A greenhouse rover's chassis has two side rails of 30 × 30 mm slotted aluminium profile, with inner faces 306 mm apart, and this beam ties them together. A floor sheet lies against its underside and equipment plates against its top, with 30 mm between them. M6 screws hold the floor at the centre and at 110 or 115 mm to either side, and the plates at 125 mm, and these places will move as fittings change. The worst load is a bump at both castors, 520 N upward at 115 mm on each side. The air is damp, and 60 are needed a year.

The moving screw places decide this part. I use the rails' own kind of section, 30 × 30 profile with an 8.2 mm slot in each face, so M6 slot nuts can sit anywhere along the top and bottom. A plain tube would need new threaded holes for every change.

The bump acts 38 mm from each end: 520 × 38 = 19.8 N m. On a section modulus of about 1.9 cm³ that is 10 MPa, so the section has ample strength.

The piece is sawn square to 306 mm and butts between the rails. Its flat ends set the distance between them, and brackets in the slots can hold the joint. It needs no drilling. The 6.8 mm core and the four corner voids belong to the stock section.

The part in build123d (millimetres):

```python
"""Cross member."""

from build123d import *

BAR, SLOT_W, SLOT_LIP, SLOT_ROOM, SLOT_DEEP, SLOT_FLOOR = 30, 8.2, 2.1, 16.5, 9, 9
BAR_CORE, BAR_VOID, BAR_VOID_PITCH, BAR_R = 6.8, 4.2, 23.2, 2
HALF = BAR / 2
RAIL_X = 168
CROSS_L = 2 * RAIL_X - BAR


def bar_section():
    """Slot 8 profile of the 30 series."""
    lip, floor = HALF - SLOT_LIP, HALF - SLOT_DEEP
    flank = floor + (SLOT_ROOM - SLOT_FLOOR) / 2
    side = [(SLOT_W / 2, HALF + 1), (SLOT_W / 2, lip), (SLOT_ROOM / 2, lip), (SLOT_ROOM / 2, flank), (SLOT_FLOOR / 2, floor)]
    with BuildSketch() as section:
        RectangleRounded(BAR, BAR, BAR_R)
        with PolarLocations(0, 4):
            Polygon(*side[::-1], *[(-x, y) for x, y in side], align=None, mode=Mode.SUBTRACT)
        Circle(BAR_CORE / 2, mode=Mode.SUBTRACT)
        with GridLocations(BAR_VOID_PITCH, BAR_VOID_PITCH, 2, 2):
            Circle(BAR_VOID / 2, mode=Mode.SUBTRACT)
    return section.sketch


with BuildPart() as member:
    extrude(bar_section(), CROSS_L)

result = member.part
```
